A sprung ball under the tail of a floor robot keeps it from tipping back on ramps. The ball sits on a vertical rod, and this part guides the rod.

Heights are measured down from the underside of the steel base.

- Rod: stainless, 12 mm, through a 12.6 mm hole in the base.
- Base: two M4 threads, 34 mm apart, centred on the rod.
- Ball housing: 36 mm across, its top 62.5 mm down at rest. It must be able to rise at least 20 mm, then stop against this part.
- Spring: around the guide, 19.4 mm inside and 23.8 mm outside, pushing up with 82 to 128 N on a seat 5 mm down.
- A dragging ball pushes sideways with up to 38 N, 29.5 mm below the housing's top.
- Wet floors, grit, no greasing. 2,000 a year.

No greasing and wet floors point to acetal: it slides dry on stainless steel and hardly swells in water. Moulding gives flange and sleeve in one piece.

The sleeve is 40 mm long, so the housing rises 22.5 mm before it meets the end face. With the ball up, the 38 N side push loads the lower edge with 38 × 69.5 / 40 = 66 N and the upper with 28 N. At a friction of 0.2 that resists with 19 N, far below the spring's force, so the rod doesn't stick.

The flange is 5 mm thick and about 24 mm across at the middle, just enough to seat the spring. The sleeve's outside grows from 16.9 to 17.7 mm and stays free inside it.

A moulded bore needs draft, which would let the rod rock. The core leaves 11.3 to 12.1 mm, and a reamer opens the bore to a straight 12.2 mm.

CAD program (CadQuery, mm):

```python
"""Guide bush."""

import math
import cadquery as cq

DRAFT = 1
M4_CLEAR = 4.5
TAIL_ROD_D = 12
GUIDE_L, GUIDE_PITCH, GUIDE_FOOT = 40, 34, 5


def tan(degrees):
    return math.tan(math.radians(degrees))


def rod(start, way, d, length, taper=0.0):
    """A cylinder, or a cone that narrows by the taper (degrees a side), from a point along a direction."""
    start = cq.Vector(start)
    if taper:
        return cq.Solid.makeCone(d / 2, d / 2 - length * tan(taper), length, start, way)
    return cq.Solid.makeCylinder(d / 2, length, start, way)


Z = cq.Vector(0, 0, 1)


def flanged_sleeve(bore, length, pitch, foot, screw=M4_CLEAR):
    """The bore is that at the narrow end of its core pin."""
    r = bore / 2 + 2.8
    collar = r + 3.6
    ear = 12 / 2
    end = pitch / 2
    y = math.sqrt(collar**2 - ear**2)
    sleeve = (
        cq.Workplane("XY")
        .moveTo(ear, -end)
        .lineTo(ear, -y)
        .threePointArc((collar, 0), (ear, y))
        .lineTo(ear, end)
        .threePointArc((0, end + ear), (-ear, end))
        .lineTo(-ear, y)
        .threePointArc((-collar, 0), (-ear, -y))
        .lineTo(-ear, -end)
        .threePointArc((0, -end - ear), (ear, -end))
        .close()
        .extrude(foot, taper=DRAFT)
        .union(cq.Workplane(obj=rod((0, 0, length), -Z, 2 * r, length, -0.6)))
        .cut(cq.Workplane(obj=rod((0, 0, length), -Z, bore, length, -0.6)))
    )
    for side in (-1, 1):
        sleeve = sleeve.cut(cq.Workplane(obj=rod((0, side * pitch / 2, 0), Z, screw, foot, -DRAFT)))
    return sleeve


GUIDE_BORE = TAIL_ROD_D + 0.2


def guide_bush_blank():
    return flanged_sleeve(TAIL_ROD_D - 0.7, GUIDE_L, GUIDE_PITCH, GUIDE_FOOT)


result = guide_bush_blank().cut(cq.Workplane(obj=rod((0, 0, 0), Z, GUIDE_BORE, GUIDE_L)))
```
